A steering return spring on a small indoor vehicle needs a fixed point on the steel deck. The spring ends in a hook of 6 mm wire, pulls level at 101 mm above the deck with up to 620 N, and swings a little sideways as the steering turns, so the hook must be free to pivot yet unable to climb off. Yearly need: 300.

The pull is small but acts 101 above the deck, so bending at the foot sets the diameter. A plain round post of S235, 22 across, sees 620 x 101/1,045 = 60 MPa there, which leaves ample room for shocks and for the weld that joins it to the deck.

Being round, it lets the hook swing in any direction. A groove 7 wide gives the 6 mm wire 1 of play and is turned down to 16, so a 3 mm shoulder holds the hook from above and below. The groove is close to the line of pull, where there is hardly any bending, so the thinner neck costs no strength. The post ends 5 above the groove. Both ends have their edges broken, and the whole shape is turned from bar.

CAD program (build123d, mm):

```python
"""Anchor post."""

from build123d import *

PLATE = 10
DECK_Z = 235
DECK_TOP = DECK_Z + PLATE
SPRING_Z = 346
STEER_SPRING = dict(wire=6, outer=56, active_coils=34, free_length=220)  # its wire sets the groove's width


def turned(*profile):
    """A solid of revolution about z, from (diameter, z) corners."""
    with BuildPart() as piece:
        with BuildSketch(Plane.XZ):
            Polygon(*[(d / 2, z) for d, z in profile], align=None)
        revolve(axis=Axis.Z)
    return piece.part


d = 22
hook_z = SPRING_Z - DECK_TOP
groove = STEER_SPRING["wire"] + 1
neck = 16

top = hook_z + groove / 2 + 5

result = turned((0, 0), (d - 1, 0), (d, 0.5), (d, hook_z - groove / 2), (neck, hook_z - groove / 2), (neck, hook_z + groove / 2), (d, hook_z + groove / 2), (d, top - 0.5), (d - 1, top), (0, top))
```
